- A depth camera looks forward and up through a sloping window in a delivery robot's deck. This part aims it.
- Fixing: two M4 nuts in a level plate, 72 mm apart across the robot. Datum: midway between them, on the plate's top face.
- Camera: 80 x 20 x 14 mm, 45 g. Its back is a plane at 51.9 degrees to the level, facing rearward and down.
- Two M3 threads in that back, 8 deep and 40 mm apart, lie 13.4 mm ahead of the datum and 19.6 mm above it. They sit 2 mm above the camera's middle, measured up the slope.
- Room: 35 mm ahead of the datum, 7 mm behind it.
- Jolts from door strips mustn't shift the aim. Dry, indoors.
- Quantity: 3,000 a year.

The whole task is one angle and four holes, so the bracket is one piece of 1.9 mm galvanised sheet with a single fold. The flanges close to 51.9 degrees. The camera's tilt then comes from the brake alone, with nothing to adjust. Until the screws are tight, their holes leave 0.4 degrees of heading either way at the foot and 0.6 degrees of roll at the camera; after that, friction holds the aim. At 1.5 N m the two M4 screws press with 3,750 N and, at a friction of 0.15, grip with 560 N; a jolt of 50 times the weight of camera and bracket asks 60 N. At 0.6 N m the two M3 screws grip with 300 N, and the same jolt asks 22 N of them.

The foot runs back under the sloping flange. This keeps the part short: the bend lies some 25 mm ahead of the datum and the foot ends 6 mm behind it, inside the room on both sides.

At 88 mm the sheet is 4 mm wider than the camera at each end, so the camera's back is supported over its full length. The sloping flange ends level with the camera's upper edge. Holes of 3.4 and 4.5 mm clear the M3 and M4 screws. The bend's inside radius equals the sheet's thickness.

CAD program (build123d, mm):

```python
"""Camera bracket, drawn where it stands in the robot: the brief's datum lies at (0, -220, 152), and -y is ahead."""

from math import atan2, cos, degrees, radians, sin, tan
from build123d import *

SIDES = (1, -1)  # the robot's left, then its right
CLEAR = {3: 3.4, 4: 4.5, 5: 5.5, 6: 6.6}  # ISO 273, medium
LEDGE_Z = 152
DECK_Z = 210
DECK_ROWS = [(150, 262, (277, 164), (286, 175)), (DECK_Z, 176, (230, 28), (206, 100))]
WINDOW_Z = 183
FRONT_SLOPE = degrees(atan2(DECK_ROWS[1][0] - DECK_ROWS[0][0], DECK_ROWS[0][2][0] - DECK_ROWS[1][2][0]))
WINDOW_Y = -DECK_ROWS[1][2][0] - (DECK_Z - WINDOW_Z) / tan(radians(FRONT_SLOPE))
WINDOW = Pos(0, WINDOW_Y, WINDOW_Z) * Rot(FRONT_SLOPE, 0, 0)
SHEET_T = 1.9
CAMERA, CAMERA_BACK, CAMERA_SCREWS = (80, 20, 14), 21, [(s * 20, 2) for s in SIDES]
CAMERA_FOOT_SCREWS = [(s * 36, -220) for s in SIDES]


def rounded(corners, plane=Plane.XY):
    """A face through corners (a, b) or (a, b, radius)."""
    with BuildSketch(plane) as outline:
        with BuildLine():
            Polyline([c[:2] for c in corners], close=True)
        make_face()
        for a, b, *radius in corners:
            if any(radius):
                fillet(outline.vertices().sort_by_distance((a, b, 0))[0], radius[0])
    return outline.sketch.face()


def across(corners, width=600):
    """A side view, (y, z, radius), drawn out along x."""
    with BuildPart() as body:
        extrude(rounded(corners, Plane.YZ), width / 2, both=True)
    return body.part


def folded(path, thickness, width):
    """Sheet along a middle line of (y, z), bent at an inside radius of one thickness."""
    ways = [atan2(b[1] - a[1], b[0] - a[0]) for a, b in zip(path, path[1:])]
    outline = []
    for side in SIDES:
        flank = []
        for (y, z), before, after in zip(path, ways[:1] + ways, ways + ways[-1:]):
            turn = atan2(sin(after - before), cos(after - before))
            out, way = side * thickness / 2 / cos(turn / 2), before + turn / 2
            flank.append((y - out * sin(way), z + out * cos(way), turn and thickness * (1 if turn * side > 0 else 2)))
        outline += flank[::side]
    return across(outline, width)


def behind(place, along, depth):
    """(y, z) of a point that lies so far up a slanted place and so deep behind it."""
    point = (place * Pos(0, along, -depth)).position
    return point.Y, point.Z


def camera_bracket_path():
    y, z = behind(WINDOW, 10, CAMERA_BACK + SHEET_T / 2)
    low = LEDGE_Z + SHEET_T / 2
    return [(y, z), (y - (z - low) / tan(radians(FRONT_SLOPE)), low), (CAMERA_FOOT_SCREWS[0][1] + 6, low)]


with BuildPart() as bracket:
    add(folded(camera_bracket_path(), SHEET_T, CAMERA[0] + 8))
    with Locations([WINDOW * Pos(x, y, -CAMERA_BACK) for x, y in CAMERA_SCREWS]):
        Hole(CLEAR[3] / 2, 3)
    with Locations([(x, y, LEDGE_Z) for x, y in CAMERA_FOOT_SCREWS]):
        Hole(CLEAR[4] / 2, 3)

result = bracket.part
```
